Last gear in the drive of a floor robot's wheel. It sits on the wheel's axle inside a closed plastic case and runs at about 80 rpm. Heights are along the axle from the case's outer reference face.

Requirements:
- Driven by an acetal pinion: module 0.8, 12 teeth, 20° pressure angle, profile shift +0.3, between 2.2 and 7.2 mm high, centre distance 22.8 mm. Reduction 3.75 to 1.
- Torque 0.18 N m in steady use, 0.6 N m at a jam, in both directions.
- The steel axle has a shoulder at 2.4 mm and above it a knurl 7 mm in diameter, up to 11.3 mm. The gear must not slip on it.
- The case floor is at 2 mm and its cover at 12 mm. The case wall leaves a radius of 19.6 mm.
- Another gear turns between 7.2 and 11.2 mm and comes within 8 mm of the axle's centre.
- 100,000 a year, quiet in a living room.

A ratio of 3.75 on 12 teeth gives 45 teeth. The pinion's shift of +0.3 is matched by -0.3 here, which keeps the centre distance at 22.8 mm.

Nylon runs quietly and wears well against the acetal pinion, and moulding gives finished teeth. A jam puts 0.6 / 0.018 = 33 N on a tooth. With a face of 4.5 mm and a form factor near 0.37, that is about 25 MPa, which nylon takes for short moments.

The neighbouring gear decides the section. The toothed rim must end below it, so it stops at 6.9 mm. Only a slim hub, 11 mm across, goes on up to 11.8 mm, inside the free 8 mm radius. This gives the knurl a grip over 8.9 mm of length, in a bore 0.06 mm under its size.

Both faces are cored out to a 2 mm web, so that the rim cools evenly and stays round.

CAD program (build123d, mm):

```python
"""Axle gear."""

from functools import cache
from math import acos, cos, degrees, pi, radians, sin, tan
from build123d import *

DRAFT = 1
GRIP = 0.06
WHEEL_STAGES = [(0.5, 12, 44), (0.6, 12, 48), (0.8, 12, 45)]  # module, pinion, wheel
GEAR_SHIFT, BACKLASH = 0.3, 0.14
ARM_DEPTH = 12
KNURL_D = 7


def disc(d, at=(0, 0)):
    return Face(Wire.make_circle(d / 2, Plane(origin=(at[0], at[1], 0))))


def polar(r, angle, at=(0, 0)):
    return at[0] + r * cos(radians(angle)), at[1] + r * sin(radians(angle))


def gear(module, teeth, shift, phase=0):
    """A 20 degree involute spur gear; at phase 0 a tooth points along +x."""
    pitch, angle = module * teeth / 2, radians(20)
    base, tip, root = pitch * cos(angle), pitch + module * (1 + shift), pitch - module * (1.25 - shift)
    thick = module * (pi / 2 + 2 * shift * tan(angle) - BACKLASH / 2)

    def half(r):
        roll = acos(min(base / r, 1))
        return degrees(thick / (2 * pitch) + tan(angle) - angle - tan(roll) + roll)

    low, edges = max(base, root), []
    for k in range(teeth):
        mid, step = 360 * (k + phase) / teeth, 360 / teeth
        rise, fall = ([polar(r, mid + s * half(r)) for r in (low, (low + tip) / 2, tip)] for s in (-1, 1))
        edges += [Edge.make_three_point_arc(*rise), Edge.make_line(rise[2], fall[2]), Edge.make_three_point_arc(*fall[::-1])]
        after = polar(low, mid + step - half(low))
        edges.append(Edge.make_three_point_arc(fall[0], polar(root, mid + step / 2), after) if root < base else Edge.make_line(fall[0], after))
    return Face(Wire(edges))


PLANES = {"Z": Plane.XY, "X": Plane.YZ, "Y": Plane.XZ}


def prisms(sketch, start, end, draft=DRAFT, along="Z"):
    """Extrudes sketches from start to end along an axis; the sides lean in by the draft. Along X a sketch is (y, z), along Y (x, z)."""
    sign = -1 if along == "Y" else 1
    base = PLANES[along].offset(sign * start)
    way, solids = base.z_dir * sign * (1 if end > start else -1), []
    for face in [f for s in (sketch if isinstance(sketch, list) else [sketch]) for f in s.faces()]:
        solid = Solid.extrude(face.moved(base.location), way * abs(end - start))
        if draft:
            solid = solid.draft([f for f in solid.faces() if abs(f.normal_at().dot(way)) < 0.5], Plane(base.origin, z_dir=way), draft)
        solids.append(solid)
    return solids


def pad(*args, **words):
    add(prisms(*args, **words))


def pocket(*args, **words):
    add(prisms(*args, **words), mode=Mode.SUBTRACT)


def pierce(sketch, start, end, along="Z"):
    """Openings in thin walls and holes for pins and screws, which need no draft."""
    pocket(sketch, start, end, 0, along)


def remove(*solids):
    add(list(solids), mode=Mode.SUBTRACT)


def gearwheel(stage):
    """Turned so that a gap faces the pinion that drives it."""
    return gear(stage[0], stage[2], -GEAR_SHIFT, 0.5 * (stage[2] % 2 == 0))


def web(stage, hub, low, high):
    """Cores a wheel out from both faces."""
    ring = disc(stage[0] * (stage[2] - 3.1) - 3.2) - disc(hub)
    remove(*prisms(ring, low, (low + high) / 2 - 1, 0), *prisms(ring, high, (low + high) / 2 + 1, 0))


AXLE_SHOULDER = 2.4


@cache
def make_axle_gear():
    with BuildPart() as part:
        pad(gearwheel(WHEEL_STAGES[2]), AXLE_SHOULDER, 6.9, 0)
        web(WHEEL_STAGES[2], KNURL_D + 4.4, AXLE_SHOULDER, 6.9)
        pad(disc(KNURL_D + 4), 6.9, ARM_DEPTH - 0.2)
        pierce(disc(KNURL_D - GRIP), AXLE_SHOULDER, ARM_DEPTH)
    return part.part


result = make_axle_gear()
```
